Design the double-acting piston of a small gripper.

- It runs in a hard, lapped oval bore, 56 x 32 mm with round ends, and travels 10 mm.
- The stops are 21 mm apart: below, a ring 24 mm across with a 13 mm hole, 4 mm deep; above, a flat roof with a 19.4 mm recess. Air enters at the bore's edge beside each stop, up to 1 mm above the lower one and 2 mm below the roof. For the seal's way in, the bore is 0.4 mm a side wider at its lower end, and narrows to size 1.8 mm above the lower stop.
- A 12 mm rod stands on its centre, with flats 9.97 mm across, to be gripped over 2 mm. An M6 socket screw comes up from below through the rod, tightened to 8 N m. No air may leak along it.
- Switches behind the bore's back wall, 8 mm either side of centre, sense magnets of 5 x 4 mm.
- Pressure is up to 8 bar: 1.26 kN up, 1.17 kN down.
- One fitter assembles it, 600 a year.

Stops 21 mm apart and a 10 mm stroke leave 11 mm of height: a 10 mm oval body and a 1 mm hub. The hub meets the roof, so air can spread over the piston at once. I mill it from 7075-T6 flat bar on two sides and hard anodise it.

The body is 0.25 mm clear of the bore all round, so only seal and guide band touch. The lower groove takes a 2.5 mm O-ring at 12 % squeeze, the upper one a PTFE tape.

A pocket 10 mm across and 2 mm deep grips the rod's flats. Hard anodising adds about 0.015 mm to each wall, which would take all of the 0.03 mm play from a pocket milled to 10 mm. So I mill it 10.03 mm across, to be 10 mm when anodised. An O-ring recess under the rod and a seat for a sealing washer under the bolt head close both leak paths.

Four magnet pockets, two on each long side, let the piston go in either way round. Two 4.1 mm holes take a pin wrench, which holds the piston while the bolt is tightened.

The part in CadQuery (millimetres):

```python
"""Piston."""

from math import radians, tan
import cadquery as cq

LEAD_IN = 0.3  # 45 degree chamfer where two pieces are put together
DRILL_POINT = 140
BORE_L, BORE_W = 56, 32  # oval, with round ends; lapped after anodising
PISTON_H = 10
HUB_H = 1
HUB_D = 24
PISTON_PLAY = 0.5  # only seal and guide band touch the wall
ENTRY_STEP = 0.4
PISTON_GROOVE_W = 3.3
PISTON_GLAND = 2.2
PISTON_SEAL_Z = 3.6
BAND_T = 1.55
BAND_GROOVE_W = 2.6
BAND_Z = 7.65
BAND_PLAY = 0.08  # a side; the two anodised coats take 0.03
WRENCH_D, WRENCH_X, WRENCH_DEPTH = 4.1, 18, 4  # a pin wrench holds the piston while its bolt is tightened
ROD_D = 12
PISTON_FLATS = 10  # across the rod's pocket, when anodised
COAT = 0.015  # hard anodising adds so much to each wall
PISTON_SEAT = 2
POCKET_L, POCKET_R = ROD_D + 0.1, 2.5  # the rod's seat in the piston
BOLT_HOLE = 6.4
WASHER_SEAT_D = 11.5
WASHER_SEAT = 4
JOINT_GROOVE_D = 9
JOINT_GROOVE_H = 0.8
SLOT_X = 8
MAGNET_D = 5
MAGNET_Y = 10
MAGNET_POCKET = 5
GLUE_GAP = 0.1
SIDES = (-1, 1)
MAGNETS = [(i * SLOT_X, j * MAGNET_Y) for i in SIDES for j in SIDES]
WRENCH_HOLES = [(i * WRENCH_X, 0) for i in SIDES]


def oval(inset=0, z=0):
    """The cylinder's outline, drawn in by so much a side."""
    return cq.Workplane("XY", origin=(0, 0, z)).slot2D(BORE_L - 2 * inset, BORE_W - 2 * inset)


def oval_groove(z, width, inset):
    """A groove round an oval piece, centred on z; its floor lies so far inside the cylinder's outline."""
    core = oval(inset, z).extrude(width / 2, both=True)
    return oval(-ENTRY_STEP, z).extrude(width / 2, both=True).cut(core)


def drilled_hole(d, depth):
    """A blind hole that ends in the drill's point."""
    point = d / 2 / tan(radians(DRILL_POINT / 2))
    return (
        cq.Workplane("XZ")
        .polyline([(0, 0), (d / 2, 0), (d / 2, depth), (0, depth + point)])
        .close()
        .revolve(360, (0, 0), (0, 1))
    )


# Oval, with a hub that stops on the roof and leaves the air a way in
top = PISTON_H + HUB_H
piston = (
    oval(PISTON_PLAY / 2)
    .extrude(PISTON_H)
    .faces("|Z")
    .edges()
    .chamfer(LEAD_IN)
    .cut(oval_groove(PISTON_SEAL_Z, PISTON_GROOVE_W, PISTON_GLAND))
    .cut(oval_groove(BAND_Z, BAND_GROOVE_W, BAND_PLAY + BAND_T))
    .union(cq.Workplane("XY", origin=(0, 0, PISTON_H)).circle(HUB_D / 2).extrude(HUB_H))
)

pocket = cq.Sketch().rect(PISTON_FLATS + 2 * COAT, POCKET_L).vertices().fillet(POCKET_R)
piston = piston.cut(
    cq.Workplane("XY", origin=(0, 0, top)).placeSketch(pocket).extrude(-PISTON_SEAT)
)
# The pocket's rim, without the hub's full circle
piston = piston.faces(">Z").edges().filter(lambda e: not e.IsClosed()).chamfer(LEAD_IN)

piston = (
    piston.copyWorkplane(cq.Workplane("XY", origin=(0, 0, top)))
    .hole(JOINT_GROOVE_D, PISTON_SEAT + JOINT_GROOVE_H)
    .copyWorkplane(cq.Workplane("XY", origin=(0, 0, top)))
    .hole(BOLT_HOLE)
)

# Washer seat and magnet pockets, from below
piston = piston.cut(cq.Workplane("XY").circle(WASHER_SEAT_D / 2).extrude(WASHER_SEAT))
piston = piston.cut(
    cq.Workplane("XY").pushPoints(MAGNETS).circle((MAGNET_D + GLUE_GAP) / 2).extrude(MAGNET_POCKET)
)
piston = piston.faces("<Z").edges("%CIRCLE").filter(lambda e: e.IsClosed()).chamfer(LEAD_IN)

for x, y in WRENCH_HOLES:
    piston = piston.cut(drilled_hole(WRENCH_D, WRENCH_DEPTH).translate((x, y, 0)))

result = piston
```
